Two trolleys run in tandem on an overhead track, each with a vertical swivel pin. This link keeps the pins 1,400 mm apart, on the straight and in bends.

Positions count from the first pin's axis.
- At 0 and 1,400 mm: polymer bushes, pressed into the link from below. Outside 34 mm, flange 42 mm; the barrel above the flange is 14 mm long and must stand proud of the link.
- At 400 and 1,150 mm: M8 eye bolts under the link, which carry a light cable chain.
- Height between the hoist's top and the trolley's frame: 17 mm.
- Each end turns by up to 28°.
- Load: 3.6 kN push, when the trolleys run into their end stops.
- 12 a year; dry cleanroom.

Pushing is the worse case, as a long flat link buckles before it yields. A strip 60 x 12 mm, free to turn at both ends, buckles over its thin side at π² x 210,000 x 8,640 / 1,400² = 9.1 kN. That is 2.5 times the load. A tube would be stiffer, but it would not fit the height with useful depth.

At 12 mm the bush stands 2 mm out of the top, so washers above it bear on the bush and not on painted plate.

The link is cut from S235 plate with round ends about each pin. Beside the 34 mm eyes 26 mm of width remain, or 312 mm², which sees 12 MPa. The eyes are drilled undersize and then bored to 34 H7 (34.000 to 34.025 mm) for the press fit, as a core drill alone is too coarse to hold it. Two M8 threads take the eye bolts, so no nuts stand on top.

CAD program (build123d, mm):

```python
"""Tie bar. Runs over the hoists' covers"""

from build123d import *

SPAN = 1400  # between the swivel pins
TIE_T = 12
TIE_W = 60
TIE_BUSH, TIE_EYES = (34, 42, 2), [(0, 0), (0, SPAN)]  # outside, flange, flange's height; the eyes lie on the swivel pins
BIGHT_EYES = [(0, 400), (0, SPAN - 250)]  # the cables' support chain hangs between them
HIGH = (Align.CENTER, Align.CENTER, Align.MAX)


def top(z):
    return Plane.XY.offset(z)


def holes(face, spots, d, depth):
    """Flat-bottomed holes into a face."""
    flip = -1 if face.z_dir.Z < -0.5 else 1
    with Locations(face), Locations(*[(x, flip * y) for x, y in spots]):
        Cylinder(d / 2, depth, align=HIGH, mode=Mode.SUBTRACT)


def obround(centre, length, width, angle=0, plane=Plane.XY):
    with BuildSketch(plane) as sketch:
        with Locations(centre):
            SlotOverall(length, width, rotation=angle)
    return sketch.sketch


with BuildPart() as p:
    extrude(obround((0, SPAN / 2), SPAN + TIE_W, TIE_W, 90), TIE_T)
    holes(top(TIE_T), TIE_EYES, TIE_BUSH[0], TIE_T)
    holes(top(TIE_T), BIGHT_EYES, 8, TIE_T)

result = p.part
```
